- Keeps rain out where a laser scanner stands on a sheet-steel roof. Datum: the scanner's axis.
- Scanner: flat base, 77 mm square with 22 mm corner radii, and four M3 threads on a 60 × 60 mm square.
- Roof: 1.5 mm painted sheet, with a 20 mm cable hole on the axis and 3.4 mm holes under the threads. The screws come from below.
- The scanner must stay level, so the joint may give only a few tenths of a millimetre.
- Sun, rain, dust, −10 to 50 °C.
- One a machine, 20 a year.

Sun and rain suggest EPDM. At 20 a year a flat piece cut by laser needs no tool.

A thin solid sheet keeps the scanner level better than soft foam: 1 mm thick, and hardly squeezed. To press it to 0.8 would take about 4 MPa × 0.2 × 4900 mm² = 3.9 kN if the rubber could slide freely, and many times that as friction holds it: too much for four M3 screws. So it stays near 1 mm, and does not fill dips in the roof's sheet. The outline is 76 mm square, so it stays 0.5 mm inside the scanner's edge and does not show or catch water.

The middle hole is 22 mm, which clears the 20 mm cable hole by 1 mm all round. The screw holes are 3.4 mm, as in the roof.

The corners are the weak spot. With a 22 mm radius, only about 0.5 mm of rubber is left outside each screw hole. It must be handled with care when fitted, and the roof's screw holes checked after a spray test. An M3 screw has 0.2 mm of play a side in the rubber and as much in the roof, so the 0.5 mm can shrink to 0.1 mm over a roof hole: the gasket alone does not surely keep rain out. A 3 mm bead of neutral-cure silicone therefore runs all round the scanner's foot, from its side to the roof. It covers the 1 mm joint and reaches 2 mm up the scanner's side. It is laid once the screws are tight, so it does not tilt the scanner. The silicone must be of the alkoxy kind, as oxime ones can crack the scanner's polycarbonate housing. To take the scanner off, the bead is cut with a knife; a new one is laid afterwards.

CAD program (FreeCAD, mm):

```python
"""Lidar gasket."""

import FreeCAD as App
import Part
from FreeCAD import Vector

CLEAR = {3: 3.4, 4: 4.5, 5: 5.5, 6: 6.6, 8: 9, 10: 11}
LIDAR_HOLES = 60


def grid(dx, dy, at=(0, 0), z=0):
    return [(at[0] + i * dx / 2, at[1] + k * dy / 2, z) for i in (-1, 1) for k in (-1, 1)]


size = (76, 76)
t = 1
r = 22
holes = [(CLEAR[3], grid(LIDAR_HOLES, LIDAR_HOLES)), (22, [(0, 0)])]  # only 0.5 of rubber outside each screw: a bead of silicone round the scanner's foot keeps rain out
at = (0, 0)

piece = Part.makeBox(size[0], size[1], t, Vector(at[0] - size[0] / 2, at[1] - size[1] / 2, 0))
corners = [e for e in piece.Edges if abs(e.CenterOfMass.z - t / 2) < 1e-6]
piece = piece.makeFillet(r, corners)
for d, places in holes:
    for p in places:
        piece = piece.cut(Part.makeCylinder(d / 2, t + 2, Vector(p[0], p[1], -1)))

result = piece
Part.show(result)
```
